We want a dark panel on the front of the saw's yellow cowl, as a ground for the machine's name. It should be seen from across the hall.

The cowl's front is flat and upright. Measured from the middle of its lower edge, it is 300 mm wide at the bottom, widens to 629 mm at a height of 160 and ends at 629.5. Below that edge a strip 300 mm wide continues flush, with a ground weld between the two.

The panel carries no load but its own weight. It travels with the cowl at up to 50 m/min, gets stone slurry on it and is wiped down daily. One per machine, 60 a year.

A painted steel plate would chip and rust at its edges. Black acrylic is coloured right through, wipes clean and needs no finishing, so I cut the panel from a 3 mm sheet. It weighs about half a kilogram, which adds nothing to speak of to the moving mass. Foam tape holds it to the cowl's front, so it has no holes.

The outline is a shield 300 mm wide. Its sides are upright from about 143 to 510 mm, and below that it narrows to a point, following the way the cowl's front narrows. The rounded point ends about 4 mm below the weld and hides its middle.

All corners have radii of 20 to 35 mm, since sharp ones in acrylic start cracks and catch the cloth. A laser cuts it in one pass and leaves a smooth edge.

The model, in build123d:

```python
"""Shield."""

from math import hypot
from build123d import *

WAY = {"x": Vector(1, 0, 0), "y": Vector(0, 1, 0), "z": Vector(0, 0, 1)}


def ends(span):
    return tuple(sorted(span)) if isinstance(span, tuple) else (-span / 2, span / 2)


def across(axis, level):
    return {"x": Plane.YZ.offset(level), "y": Plane.XZ.offset(-level), "z": Plane.XY.offset(level)}[axis]


def outline(plane, corners):
    """A sketch through corners (u, v), or (u, v, radius) where it is rounded."""
    with BuildSketch(plane) as sketch:
        Polygon(*(c[:2] for c in corners), align=None)
        for radius in sorted({c[2] for c in corners if len(c) > 2 and c[2]}):
            fillet([v for v in sketch.vertices() if any(c[2:] == (radius,) and hypot(v.X - c[0], v.Y - c[1]) < 0.001 for c in corners)], radius)
    return sketch.sketch


def raised(sketch, axis, span, mode=Mode.ADD):
    extrude(sketch, ends(span)[1] - ends(span)[0], dir=WAY[axis], mode=mode)


def slab(axis, span, *corners, mode=Mode.ADD):
    raised(outline(across(axis, ends(span)[0]), corners), axis, span, mode)


with BuildPart() as part:
    slab("y", (-3, 0), (0, -14, 25), (150, 135, 20), (150, 545, 35), (-150, 545, 35), (-150, 135, 20))

result = part.part
```
